- Lies between a soft lithium battery pack and the aluminium plate that carries it under a quadcopter.
- Datum: centre of the plate, y along the pack.
- Pack: 44 x 136 mm, 250 g, slid in along y and strapped down.
- Plate: has a window of 35 x 106 mm in its middle, and strap slots whose inner edges are at x = ±22.
- At each end the plate narrows to a tongue 20 mm wide. End stops of the same width slide on it and come in as far as y = ±64.
- The pack must not touch metal edges or slip in flight.
- Room under the pack is short: 1.5 mm at most.
- 200 a year, glued in place.

Rubber both grips the pack and insulates it, and a flat shape can be cut from 1 mm sheet with a simple knife die.

The pad is 42 mm wide, so its edges stay 1 mm inside the strap slots and the straps run free. It is 122 mm long, with a 20 mm wide tongue at each end that brings it to 128 mm. That is where the stops end their travel, so at most they touch it. The pack's last few millimetres overhang the pad and stay 1 mm clear of the plate.

The middle is cut out to match the plate's 35 x 106 mm window, where rubber would be dead mass. That leaves strips 3.5 mm wide along the sides, which keep the pack 1 mm above the window's edges.

The model, in CadQuery:

```python
"""Battery pad."""

import cadquery as cq

CORNER_R = 2
TRAY_TONGUE_W = 20
TRAY_WINDOW_W, TRAY_WINDOW_L = 35, 106
BATTERY_L = 136
PAD_W, PAD_L, PAD_T = 42, 122, 1  # keeps the pack off the metal
STOP_TRAVEL = 8

UPRIGHT = (True, True, False)

tongue = cq.Workplane("XY").box(
    TRAY_TONGUE_W, BATTERY_L - STOP_TRAVEL, PAD_T, centered=UPRIGHT
)  # up to where the stops slide

window = (
    cq.Workplane("XY")
    .box(TRAY_WINDOW_W, TRAY_WINDOW_L, PAD_T, centered=UPRIGHT)
    .edges("|Z")
    .fillet(2 * CORNER_R)
)

pad = (
    cq.Workplane("XY")
    .box(PAD_W, PAD_L, PAD_T, centered=UPRIGHT)
    .edges("|Z")
    .fillet(2 * CORNER_R)
    .union(tongue)
    # the corners of the tongue, at its ends and where it leaves the pad
    .edges("|Z")
    .filter(lambda edge: abs(abs(edge.Center().x) - TRAY_TONGUE_W / 2) < 1e-4)
    .fillet(1)
    .cut(window)
)

result = pad
```
